A cover is needed for the outer side of an exoskeleton's right shoulder joint. It moves with the upper arm. Datum: shoulder axis; x toward the elbow, y up with the arm level, z outward, in mm.
- The arm's side plate has its face at z = 27, with M4 threads at (48, 0) and (100, 0).
- The joint's encoder cap, radius 27 with screw heads, reaches z = 51 at the datum.
- Another cover straddles the arm above, with its outer face at z = 49 from about y = 56 at x = 18 to y = 40 at x = 94. Below that line its side lies at z = 44 down to about y = 34, and a tongue no higher runs on to its screw at (76, 0). Do not touch it.
- Two 5 mm cables arrive from behind, rising from about (−60, −4, 38) to (−40, 0, 46), and must get outside to run on toward the elbow.
- Room: x = −75 to 122, y = −90 to 60, outward to z = 100.
- This is the suit's widest point and meets door frames first.
- Five a year.

Because it strikes door frames first, I want a rounded, closed shell that can be replaced cheaply. Printed PA12 gives that without a mould, at a wall of 2 mm.

The skin begins at z = 46, so cables pass beneath its rim, and its crown is at z = 91. It steps up from a low base to a rounded barrel, with a rib above and a band behind. The steps stiffen the thin wall, and their 6 mm rounded edges slide off a frame instead of catching. The base's upper edge stops short of the neighbouring cover's raised face, and its rim passes 2 mm above the lower side.

Only two pillars touch the arm. They run down to the side plate at z = 27, each with a well and a 4 mm floor for a short M4 screw. A knock thus goes into the plate and not into the encoder cap.

A window in the low base, between the band and the barrel, lets the two cables out.

The model, in CadQuery:

```python
"""Pod right."""

import math
import cadquery as cq

CHEEK_OUT = 27
COVER_HOLES = {"pod rear": (48, 0), "pod front": (100, 0)}
WALL = 2
POD_BARREL = (((-24, -60, 0, 86), (10, -74, 2, 90), (50, -83, 2, 91), (95, -85, 0, 87), (126, -80, -4, 78)), 3, 8, ((-4, 20, 0), (-16, -100, 0), (108, -100, 0), (122, 20, 0)))
POD_BASE = [(-66, -44, 12), (-22, -58, 20), (108, -60, 10), (119, 10, 14), (44, 44, 120), (8, 54, 40), (-48, 44, 16)]
POD_BAND, POD_RIB = [(-69, -40, 10), (-40, -40, 8), (-32, 18, 8), (-12, 30, 7), (-16, 52, 8), (-51, 47, 18)], [(-2, 6, 8), (92, -8, 7), (94, 10, 7), (44, 31, 100), (2, 38, 8)]
POD_STEPS = [(POD_BASE, 68, 6), (POD_BAND, 80, 6), (POD_RIB, 80, 6)]  # corners, height, and the radius of the edge
POD_RIM, POD_WINDOW = 46, [(-37, -42, 5), (-14, -44, 5), (-7, 24, 5), (-29, 14, 5)]


def outline(corners, z):
    """A closed wire at height z through corners (x, y, radius)."""
    points = [cq.Vector(x, y, 0) for x, y, _ in corners]
    path = cq.Workplane("XY", origin=(0, 0, z))
    for k, here in enumerate(points):
        back, on, radius = (points[k - 1] - here).normalized(), (points[(k + 1) % len(points)] - here).normalized(), corners[k][2]
        half = math.acos(max(-1, min(1, back.dot(on)))) / 2
        run = radius / math.tan(half)
        first, last = here + back * run, here + on * run
        path = path.lineTo(first.x, first.y) if k else path.moveTo(first.x, first.y)
        if radius:
            middle = here + (back + on).normalized() * (radius / math.sin(half) - radius)
            path = path.threePointArc((middle.x, middle.y), (last.x, last.y))
    return path.close()


def cylinders(points, d, z0, z1):
    return cq.Workplane("XY", origin=(0, 0, z0)).pushPoints(points).circle(d / 2).extrude(z1 - z0)


def inset(corners, by):
    """The counterclockwise corners with each edge moved inward."""
    points = [cq.Vector(x, y, 0) for x, y, _ in corners]
    ways = [(b - a).normalized() for a, b in zip(points, points[1:] + points[:1])]
    moved = []
    for k, point in enumerate(points):
        turn = ways[k - 1].cross(ways[k]).z
        corner = point + (ways[k] - ways[k - 1]) * (by / turn)
        radius = corners[k][2] and corners[k][2] - math.copysign(by, turn)
        moved.append((corner.x, corner.y, radius))
    return moved


def wells(body, points, foot, top, clear=4.5, floor=4):
    """Pillars from the side face down to what carries the cover, each with a well for its screw."""
    return (
        body.union(cylinders(points, 14, foot, top))
        .cut(cylinders(points, 9, foot + floor, top + 30))
        .cut(cylinders(points, clear, foot, top))
    )


def section(x, y0, y1, z1, rim, n):
    """Half a full ellipse across X at x: y0 to y1 wide at the rim, with its crown at z1."""
    y, half, high = (y0 + y1) / 2, (y1 - y0) / 2, z1 - rim
    turns = [k * math.pi / 400 for k in range(401)]
    fine = [cq.Vector(x, y + half * math.copysign(abs(math.cos(t)) ** (2 / n), math.cos(t)), rim + high * (abs(math.sin(t)) ** (2 / n) if 0 < k < 400 else 0)) for k, t in enumerate(turns)]
    run = [0]
    for a, b in zip(fine, fine[1:]):
        run.append(run[-1] + (b - a).Length)
    points = [fine[0]]
    for k in range(1, 12):
        s = run[-1] * k / 12
        i = sum(r <= s for r in run) - 1
        points.append(fine[i] + (fine[i + 1] - fine[i]) * ((s - run[i]) / (run[i + 1] - run[i])))
    points.append(fine[-1])
    ways = [cq.Vector(0, 0, way * run[-1] / 12) for way in (1, -1)]
    arch = cq.Edge.makeSpline(points, tangents=ways, parameters=[float(k) for k in range(13)], scale=False)
    return cq.Wire.assembleEdges([arch, cq.Edge.makeLine(fine[-1], fine[0])])


def even(rows, count=24):
    """Rows at even steps, on curves that pass through the given ones and never overshoot them."""
    steps = [math.hypot(b[0] - a[0], max(abs(v - u) for u, v in zip(a[1:], b[1:]))) for a, b in zip(rows, rows[1:])]
    rates = [[(v - u) / h for u, v in zip(a, b)] for a, b, h in zip(rows, rows[1:], steps)]
    slopes = [rates[0], *([2 * p * q / (p + q) if p * q > 0 else 0 for p, q in zip(a, b)] for a, b in zip(rates, rates[1:])), rates[-1]]
    out = []
    for i in range(count):
        s, k = i * sum(steps) / (count - 1), 0
        while k < len(steps) - 1 and s > steps[k]:
            s, k = s - steps[k], k + 1
        t, h = s / steps[k], steps[k]
        out.append([(1 + 2 * t) * (1 - t) ** 2 * a + t * (1 - t) ** 2 * h * p + t * t * (3 - 2 * t) * b + t * t * (t - 1) * h * q for a, b, p, q in zip(rows[k], rows[k + 1], slopes[k], slopes[k + 1])])
    return out


def flowing(rows, rim, n, wall=0):
    """A smooth half body through rows (x, y0, y1, crown); with wall, the room inside."""
    rows = even(rows)
    if wall:
        near = [(rows[max(k - 1, 0)], rows[min(k + 1, len(rows) - 1)]) for k in range(len(rows))]
        rows = [[r[0], *(r[i] + way * wall * math.hypot(1, (b[i] - a[i]) / (b[0] - a[0])) for i, way in ((1, 1), (2, -1), (3, -1)))] for r, (a, b) in zip(rows, near)]
        rows[0][0] += wall
        rows[-1][0] -= wall
    return cq.Solid.makeLoft([section(*row, rim - bool(wall), n) for row in rows])


def sculpted(shape, wall=0, rim=0):
    """A flowing half body, cut to its corners and rounded along the cut; with wall, the room inside."""
    rows, n, edge, corners = shape
    return (
        cq.Workplane(obj=flowing(rows, rim, n, wall))
        .intersect(outline(inset(corners, wall), rim - 2).extrude(102 - rim), clean=True)
        .faces("%BSPLINE")
        .faces(">Z")
        .edges()
        .filter(lambda cut: cut.Center().z > rim + 0.1)
        .fillet(edge - wall)
    )


def rounded_step(corners, top, edge, foot, wall=0):
    z0 = foot - bool(wall)
    return outline(inset(corners, wall), z0).extrude(top - wall - z0).faces(">Z").edges().fillet(edge - wall)


def pod_body(wall):
    """A barrel, a rib above it and a band behind both, which step up from a common base; with wall, the room inside."""
    barrel = sculpted(POD_BARREL, wall, POD_RIM).val()
    steps = [rounded_step(*step, POD_RIM, wall).val() for step in POD_STEPS]
    return cq.Workplane(obj=barrel.fuse(*steps).clean())


def make_pod_right():
    screws = [COVER_HOLES["pod rear"], COVER_HOLES["pod front"]]
    room = (
        pod_body(WALL)
        .union(cq.Workplane("XY", origin=(54, -12, 60)).box(35, 16, 13, centered=False))  # joins the rooms of barrel and rib
        .cut(cylinders(screws, 14, 0, 100))
    )
    pod = wells(pod_body(0).cut(room), screws, CHEEK_OUT, POD_RIM + 16)
    return pod.cut(outline(POD_WINDOW, POD_RIM + 2).extrude(98 - POD_RIM))  # the leads to the forearm come out here


result = make_pod_right()
```
